This bracket fixes a micro servo to the front of a printer's filament feeder. Datum: the middle of the servo's body, on the feeder's front face.

The body is 23 x 12 mm and sticks out 20 mm forward. Its two mounting ears are 2 mm thick, with holes at x = ±14, and their front faces lie level with the feeder's front face. The feeder offers two M3 threads at x = ±10, 22.5 mm above the datum. A cover begins 18 mm below. The servo gives up to 0.3 N m; the air is at 70 °C, and weight on the head should stay low. The servo wears out first, so it must be replaceable. It is in plain view from above. We need 200 a year.

Loads are light: 0.3 N m across ears 28 mm apart is 11 N at each, and 15 N at each of the two mounting screws. A plastic part is enough. PA12 holds up at 70 °C, and printing it from powder needs no mould, which suits 200 a year.

The holder is a block 36 wide, 39 high and 10 thick. The servo passes through a window of 23.4 x 12.4, which leaves 0.2 mm all round. Its ears lie against the back, held by self-tapping screws in 1.7 mm holes 7 deep. Two screws from the front free holder and servo together, and the servo then comes off on the bench.

Those M3 screws sit above the window, with their heads sunk 4 mm and 6 mm of plastic beneath. The lower edge stops 12 mm below the datum, clear of the cover. The front edges are rounded by 1.5 mm because the part is seen and touched.

CAD program (CadQuery, mm):

```python
"""Servo holder. The brief's datum lies at (0, -12, 128) here; the front faces -y, and z points up."""

import cadquery as cq

FEED_Z = 128
FEEDER_FRONT = -12
FEEDER_TOP = 154
SERVO_HOLES = [(-10, 150.5), (10, 150.5)]
SERVO_EARS = [(-14, FEED_Z), (14, FEED_Z)]
CLEAR = {2: 2.4, 3: 3.4, 4: 4.5, 5: 5.5, 6: 6.6}


def facing(y):
    """Workplane (x, z), facing the front."""
    return cq.Workplane("XZ", origin=(0, y, 0))


def make_servo_holder():
    outline = [
        (-18, FEED_Z - 12),
        (18, FEED_Z - 12),
        (18, FEED_Z + 12),
        (15, FEEDER_TOP + 1),
        (-15, FEEDER_TOP + 1),
        (-18, FEED_Z + 12),
    ]
    shoulders = cq.selectors.BoxSelector((-19, -30, FEED_Z + 11.5), (19, 0, FEED_Z + 12.5))
    body = (
        facing(FEEDER_FRONT)
        .polyline(outline)
        .close()
        .extrude(10)
        .edges("|Y").edges("<Z").fillet(6)
        .edges("|Y").edges(">Z").fillet(4)
        .edges("|Y").edges(shoulders).fillet(20)
        .faces("<Y").edges().fillet(1.5)
    )

    window = cq.Workplane("XY").box(2 * 11.7, 30, 2 * 6.2).translate((0, -15, FEED_Z))
    ears = facing(FEEDER_FRONT).pushPoints(SERVO_EARS).circle(1.7 / 2).extrude(7)
    body = body.cut(window).cut(ears)

    return (
        body.copyWorkplane(facing(FEEDER_FRONT - 10))
        .pushPoints(SERVO_HOLES)
        .cboreHole(CLEAR[3], 6, 4)
    )


result = make_servo_holder()
```
